Body of a robot's wrist joint. It holds gear and motor, and its side port joins the neighbouring link.

- Datum: where joint axis and port axis cross at right angles; heights run along the joint axis toward the lid.
- Gear: 70 mm across, seated at −17.5, held by nine M3 x 20 on a 64 mm circle through 14 mm of gear. The mouth ends at −47.2.
- Motor shaft's bearing: 26 x 5 mm, from −20 to −15, fitted from the lid's side.
- Stator: 50 mm across, from −9 to −1, bonded. Its end shield lands at 4.5, with three M3 on a 62 mm circle, one of them opposite the port.
- Link: a 67 mm spigot, from 44.2 to 51.2 mm along the port, with six radial M3 threads at 47.8, set 20, 90, 150, 210, 270 and 340° round from the lid's side.
- The lid's seat slopes from about 7 at the back to 40 over the port.
- Wires pass from port to lid room.
- 28 N m peak; splashes; 8,000 a year.

Three rooms meet in this body, and each opens straight outward: gear, motor and port. That suits die casting in A380 with three slides and 1° of draft, and 8,000 a year repay the die. Seats are machined and the outside is powder coated.

The barrel is 76 mm across, which leaves 3 mm round the gear. A 3 mm web parts gear from motor. Nine bosses rise 11 mm from the gear's seat, so the 7.2 mm deep screw holes stay closed toward the motor.

Gear and bearing go in from opposite sides and can't be bored in one chucking. A ledge bore under the bearing is therefore cut together with the gear's bore, and the motor's seats are set from it.

The port ends in a 72.6 mm collar with countersunk holes. They are cut with a 5.8 mm countersink, which clears the port's shoulder, 3 mm from their middles, by 0.1 mm; cones that widened on above the collar would nick it by up to 0.9 mm. At the peak the joint's torque bends the port, and of the six screws at 33.5 mm radius the two farthest from the bending axis see most: 28 / (2.73 × 0.0335) = 306 N each, where 2.73 is the sum of the squared sines of their angles. Even a class 4.8 M3 shears only at some 1,200 N. A 14 mm wide window lets the wires through.

The part in CadQuery (millimetres):

```python
"""Small housing."""

import math
import cadquery as cq

barrel_r = 38
port_r = 37.3
blend = 7  # between barrel and port
mouth = -47.2  # output end of the housing
shoulder = 44.8  # end of the port, where its flat ring starts
rim = (5, 24.5, 42)  # heights that set the arc of the lid's seat: 4 outside the barrel at the back, in the middle, and 4 outside it at the port
room_r = 34.7  # inside the barrel, on the web
web = 3  # wall between gear and motor
window = (-5, 21, 14)  # wire way into the port: from, to, width
boss = (26.5, 6.4, 11)  # of the gear screws: inner radius, width, height
lid_top = 55.5
gear_seat = -17.5  # its flexspline flange, on the web
gear_r = 35
gear_grip = 14  # outer ring and flexspline flange
gear_screws = (9, 32, 3, 20)  # count, radius, thread, length
stator_r = 25
stack = 8
cup_wall = 2.5  # round the stator
cup_top = 4.5
bearing_r, bearing_width = 13, 5  # 6803
post_r = 31  # circle of standoffs and lid screws
posts = (60, 180, 300)
DRAFT = 1  # die-cast walls
MOUTH_CHAMFER = 0.6
STACK_FOOT = -9  # the stator's shoulder
BEARING_LEDGE = 1.7  # under the front bearing; its bore is cut with the gear's, as the datum for the motor's seats
LEAD_ANGLE, LEAD_NOTCH = 18, 9  # where the motor leads leave the stator cup
BOND = 0.025  # glue line
FLOAT = 0.01
COLLAR, COLLAR_R, SPIGOT, SPIGOT_R = 6.4, 36.3, 7, 33.5
WRIST_SCREW_ANGLES = (20, 90, 150, 210, 270, 340)  # uneven, so that a collar fits one way only
WRIST_SCREW_AT = 3


def slope(degrees):
    return math.tan(math.radians(degrees))


def polar(r, degrees, z):
    return (r * math.cos(math.radians(degrees)), r * math.sin(math.radians(degrees)), z)


def turned(corners):
    """A solid of revolution about Z from an outline of (r, z)."""
    return cq.Workplane("XZ").polyline(corners).close().revolve(360, (0, 0, 0), (0, 1, 0))


def on_port(piece, x):
    """Turns a piece from Z to the axis of the side port."""
    return piece.rotate((0, 0, 0), (0, 1, 0), 90).translate((x, 0, 0))


def above_rim():
    """All that lies above an arc across X: the seat of a lid."""
    back, middle, front = rim
    reach, far = barrel_r + 4, 130
    return (
        cq.Workplane("XZ", origin=(0, far, 0))
        .moveTo(-reach, back)
        .threePointArc((0, middle), (reach, front))
        .lineTo(far, front)
        .lineTo(far, far)
        .lineTo(-far, far)
        .lineTo(-far, back)
        .close()
        .extrude(2 * far)
    )


def housing_skin():
    """The T of barrel and port, up to the lid's seat."""
    barrel = cq.Workplane("XY").cylinder(4 * barrel_r, barrel_r).rotate((0, 0, 0), (0, 0, 1), 180)
    side = on_port(cq.Workplane("XY").cylinder(shoulder + 20, port_r, centered=(True, True, False)), 0)
    limits = (
        cq.Workplane("XY")
        .box(100, 100, 130, centered=(False, True, False))
        .translate((shoulder - 100, 0, mouth))
    )
    return (
        barrel.union(side)
        .edges("%BSPLINE")
        .fillet(blend)
        .intersect(limits)
        .cut(above_rim())
        .faces("<Z")
        .edges()
        .chamfer(MOUTH_CHAMFER)
    )


front_bearing_foot = gear_seat + web - 0.5 - bearing_width


def gear_room():
    """Bore and seat of the gear, round the hub of the front bearing."""
    hub_r, hub_foot = bearing_r + 2.5, front_bearing_foot - 1.5
    return turned([
        (0, mouth - 2), (gear_r + 0.4, mouth - 2), (gear_r + 0.4, mouth), (gear_r, mouth + 0.4),
        (gear_r, gear_seat), (hub_r + 2, gear_seat), (hub_r + 2, gear_seat + 0.3),
        (hub_r + 0.4, gear_seat + 0.3), (hub_r, hub_foot), (0, hub_foot),
    ])


def barrel_room():
    floor = gear_seat + web
    return turned([
        (0, floor), (room_r - 0.8, floor), (room_r + 0.8 * slope(DRAFT), floor + 0.8),
        (room_r + (lid_top - floor) * slope(DRAFT), lid_top), (0, lid_top),
    ])


def motor_room():
    """All that is open toward the lid: bearing seat, stator cup, and the wire room round it."""
    floor, top, foot = gear_seat + web, cup_top, front_bearing_foot
    cup_r, seat_r, bore_r = stator_r + cup_wall, bearing_r + FLOAT, stator_r + BOND
    count, ledge_r = gear_screws[0], bearing_r - BEARING_LEDGE
    boss_r, boss_width, boss_height = boss

    cup = turned([(0, floor), (cup_r + (top - floor) * slope(DRAFT), floor), (cup_r, top), (0, top)])
    # bosses of the gear screws
    bosses = (
        cq.Workplane("XY", origin=(0, 0, gear_seat))
        .polarArray(boss_r + 10, 180 / count, 360, count)
        .slot2D(20, boss_width + 1)
        .extrude(boss_height, taper=2)
    )
    # posts of the end shield
    shield_posts = (
        cq.Workplane("XY", origin=(0, 0, gear_seat))
        .polarArray(post_r + 4, posts[0], 360, len(posts))
        .slot2D(20, 6.8)
        .extrude(cup_top - 0.6 - gear_seat, taper=DRAFT)
    )
    # their pads, which are faced
    pads = (
        cq.Workplane("XY", origin=(0, 0, top - 2))
        .polarArray(post_r, posts[0], 360, len(posts))
        .circle(2.9)
        .extrude(2)
    )
    bore = turned([
        (0, foot - 1.5), (ledge_r, foot - 1.5), (ledge_r, foot), (seat_r, foot),
        (seat_r, floor - 0.4), (seat_r + 0.4, floor), (stator_r - 1.6, floor),
        (stator_r - 1.3, STACK_FOOT), (bore_r, STACK_FOOT), (bore_r, top - 0.4),
        (bore_r + 0.4, top), (0, top),
    ])
    # notch for the motor leads
    depth = top - STACK_FOOT - stack
    half, half_foot = LEAD_NOTCH / 2, LEAD_NOTCH / 2 - depth * slope(3)
    notch = (
        cq.Workplane(cq.Plane(
            origin=polar(stator_r + 0.5 - cup_wall, LEAD_ANGLE, top),
            xDir=polar(1, LEAD_ANGLE + 90, 0),
            normal=polar(1, LEAD_ANGLE, 0),
        ))
        .polyline([(-half, 0), (-half_foot, -depth), (half_foot, -depth), (half, 0)])
        .close()
        .extrude(2 * cup_wall + 1)
    )
    return barrel_room().cut(cup).cut(bosses).cut(shield_posts).cut(pads).union(bore).union(notch)


def port_room(end):
    """The hollow of the port, down to the barrel, and the window for the wires."""
    low, high, width = window
    bore, lean = SPIGOT_R - 0.8, (end + 2) * slope(DRAFT)
    hollow = on_port(turned([(0, 0), (bore - lean, 0), (bore, end + 2), (0, end + 2)]), 0)
    barrel = cq.Workplane("XY").cylinder(4 * barrel_r, barrel_r).rotate((0, 0, 0), (0, 0, 1), 180)
    wire_way = (
        cq.Workplane("XY")
        .box(6, width, high - low)
        .edges("|X")
        .fillet(4)
        .translate((barrel_r - 2, 0, (low + high) / 2))
    )
    return hollow.cut(barrel).union(wire_way)


count, radius, thread, length = gear_screws
end = shoulder + COLLAR

collar = cq.Workplane("YZ", origin=(shoulder, 0, 0)).circle(COLLAR_R).extrude(COLLAR)
spigot = turned([
    (0, COLLAR - SPIGOT), (SPIGOT_R, COLLAR - SPIGOT), (SPIGOT_R, COLLAR - 0.4),
    (SPIGOT_R + 0.4, COLLAR), (0, COLLAR),
])
case = (
    housing_skin()
    .cut(gear_room())
    .cut(motor_room())
    .union(collar)
    .cut(on_port(spigot, shoulder))
)

# for ISO 14581 M3 through a collar
countersunk_hole = turned([
    (0, COLLAR_R + 0.05), (2.95, COLLAR_R + 0.05), (1.6, COLLAR_R - 1.3),
    (1.6, COLLAR_R - 4), (0, COLLAR_R - 4),
]).translate((shoulder + WRIST_SCREW_AT, 0, 0))  # 5.8 across on the collar; it ends just over it, clear of the port's shoulder
for angle in WRIST_SCREW_ANGLES:
    case = case.cut(countersunk_hole.rotate((0, 0, 0), (1, 0, 0), angle))

case = case.cut(port_room(end))

gear_screw_holes = (
    cq.Workplane("XY", origin=(0, 0, gear_seat))
    .polarArray(radius, 180 / count, 360, count)
    .circle(thread / 2)
    .extrude(length - gear_grip + 1.2)
)
post_holes = (
    cq.Workplane("XY", origin=(0, 0, cup_top - 6))
    .polarArray(post_r, posts[0], 360, len(posts))
    .circle(1.5)
    .extrude(6)
)

result = case.cut(gear_screw_holes).cut(post_holes)
```
